A toy's power unit has two road wheels, which also turn idle when the unit sits inside a walking figure. Design the wheel that carries the tyre. Datum is the wheel's inner face, x outward along the axle.

- Axle: steel, 1.5 mm, knurled, ending at x = 4.4 mm. The wheel must stay on it and take up to 7 mN m stalled.
- Tyre: rubber, 7.0 mm wide, 14.5 mm outside, bore 9.7 mm, narrowing slightly outward. It must not slip or need glue.
- Gearbox wall: flat, at x = -0.3 mm.
- Outer limit: x = 7.3 mm, where a disc turns close by.

Weight on the wheels is under 0.5 N. The axle's end must not be in a child's reach. Quantity: 200,000 a year.

The tyre holds by stretch alone, so the wheel is 10 mm across for its 9.7 mm bore, 3 % over, and 7.0 mm wide to match it. Draft of 0.6 degrees narrows it outward, the way the tyre narrows.

ABS is stiff enough for half a newton. Injection moulding asks for even walls, so the wheel is a cup: a 1.1 mm floor at the inner face, a rim about 1 mm thick, and a central hub 3.6 mm across. Three ribs, 1 mm thick, tie hub to rim up to half the width.

The bore is blind and 4.4 mm deep, while the hub is 5.7 mm long, so 1.3 mm of plastic covers the steel end. The bore is 1.48 mm: the knurl carries the torque and the press keeps the wheel on. A 0.3 mm flare leads the axle in.

The inner face runs 0.3 mm from the gearbox, so the gate is sunk in a well there.

The part in CadQuery (millimetres):

```python
"""Wheel."""

import math
import cadquery as cq

WALL = 1.1
DRAFT = 1.0
RIB_DRAFT = 0.6
KEYED_GRIP = 0.02
LEAD_IN = 0.3
GATE_WELL_D, GATE_WELL_DEPTH = 2.0, 0.3  # sinks a gate's stub under a face that runs
WIRE_D = 1.5
AXLE_LENGTH = 26
WHEEL_D, WHEEL_X, WHEEL_W, WHEEL_RIM, WHEEL_HUB_D, WHEEL_HUB_LENGTH, WHEEL_RIBS = 10, 8.6, 7.0, 1.0, 3.6, 5.7, 3
WHEEL_GATE_R = 2.8


def tapered(size, length, lean=RIB_DRAFT):
    """What draft leaves of a size after that length."""
    return size - 2 * length * math.tan(math.radians(lean))


def turned(*profile):
    """A solid turned about the X axis from (x, radius) points."""
    return cq.Workplane("XY").polyline(profile).close().revolve(360, (0, 0, 0), (1, 0, 0))


tip = tapered(WHEEL_D, WHEEL_W) / 2
wheel = turned((0, 0), (0, WHEEL_D / 2), (WHEEL_W - LEAD_IN, tip), (WHEEL_W, tip - LEAD_IN), (WHEEL_W, 0))

cavity_d = WHEEL_D - 2 * WHEEL_RIM - 0.1
wheel = wheel.cut(
    turned((WALL, 0), (WALL, tapered(cavity_d, WHEEL_W - WALL) / 2), (WHEEL_W, cavity_d / 2), (WHEEL_W, 0))
)

hub_tip = tapered(WHEEL_HUB_D, WHEEL_HUB_LENGTH, DRAFT) / 2
wheel = wheel.union(
    turned(
        (0, 0),
        (0, WHEEL_HUB_D / 2),
        (WHEEL_HUB_LENGTH - 0.4, hub_tip),
        (WHEEL_HUB_LENGTH, hub_tip - 0.4),
        (WHEEL_HUB_LENGTH, 0),
    )
)

rib = (
    cq.Workplane("YZ", origin=(WALL, 0, 0))
    .center((WHEEL_D + WHEEL_HUB_D) / 4 - 0.5, 0)
    .rect((WHEEL_D - WHEEL_HUB_D) / 2, WHEEL_RIM)
    .extrude(WHEEL_W / 2 - WALL, taper=DRAFT)
)
for k in range(WHEEL_RIBS):
    wheel = wheel.union(rib.rotate((0, 0, 0), (1, 0, 0), k * 360 / WHEEL_RIBS))

bore_r = (WIRE_D - KEYED_GRIP) / 2
bore_depth = AXLE_LENGTH / 2 - WHEEL_X
bore = turned((0, 0), (0, bore_r + LEAD_IN), (LEAD_IN, bore_r), (bore_depth, bore_r), (bore_depth, 0))

gate_well = (
    cq.Workplane("YZ")
    .center(WHEEL_GATE_R, 0)
    .circle(GATE_WELL_D / 2)
    .extrude(GATE_WELL_DEPTH)
    .faces(">X")
    .chamfer(GATE_WELL_DEPTH / 2)
)

result = wheel.cut(bore).cut(gate_well)
```
